The wrist plate of a wafer robot has a vacuum channel milled into its underside. It needs a permanent, airtight cover.

Datum: the wrist axis, x toward the blade. The channel is 2 mm wide with round ends, centred at x = 8 and x = 25. A swivel bore of 8 mm on the axis must stay separate from it. The cover may be up to 0.6 mm thick, because another part turns just below; the plate, of anodised aluminium, will be recessed to match whatever outline you choose. The vacuum is -80 kPa, and it sucks the cover toward the plate.

The joint is never opened again. It sits in clean-room air, close to wafers, so nothing may flake or give off gas. Quantity: 200 a year.

The vacuum itself holds the cover on: 0.08 N/mm² over about 37 mm² of channel is only 3 N. Screws or a gasket would need height that isn't there, so a thin strip is bonded in.

I cut it by laser from 0.5 mm 5052 sheet, which leaves 0.1 mm of the allowed height, and anodise it for the bond. Aluminium on aluminium also expands alike.

The strip is 4.8 mm wide with round ends and 21.8 mm long. That gives a glued land of 1.4 mm all round the channel. Its inner end stops at x = 5.6, 1.6 mm short of the swivel bore, so a wall of plate remains between them. The strip has no holes; both ports open upward, into the plate.

The part in build123d (millimetres):

```python
"""Wrist inlay."""

from functools import cache
from build123d import *

INLAY_T = 0.5
INLAY_W = 4.8
BLADE_PORT_X = 25
WRIST_DROP_X = 8


def wrist_channel(width):
    with BuildSketch() as sketch:
        with Locations(((WRIST_DROP_X + BLADE_PORT_X) / 2, 0)):
            SlotCenterToCenter(BLADE_PORT_X - WRIST_DROP_X, width)
    return sketch.sketch


@cache
def make_wrist_inlay():
    """Bonded under the wrist plate, it closes the channel to the blade's port; the vacuum draws it onto its seat"""
    with BuildPart() as inlay:
        extrude(wrist_channel(INLAY_W), INLAY_T)
    return inlay.part


result = make_wrist_inlay()
```
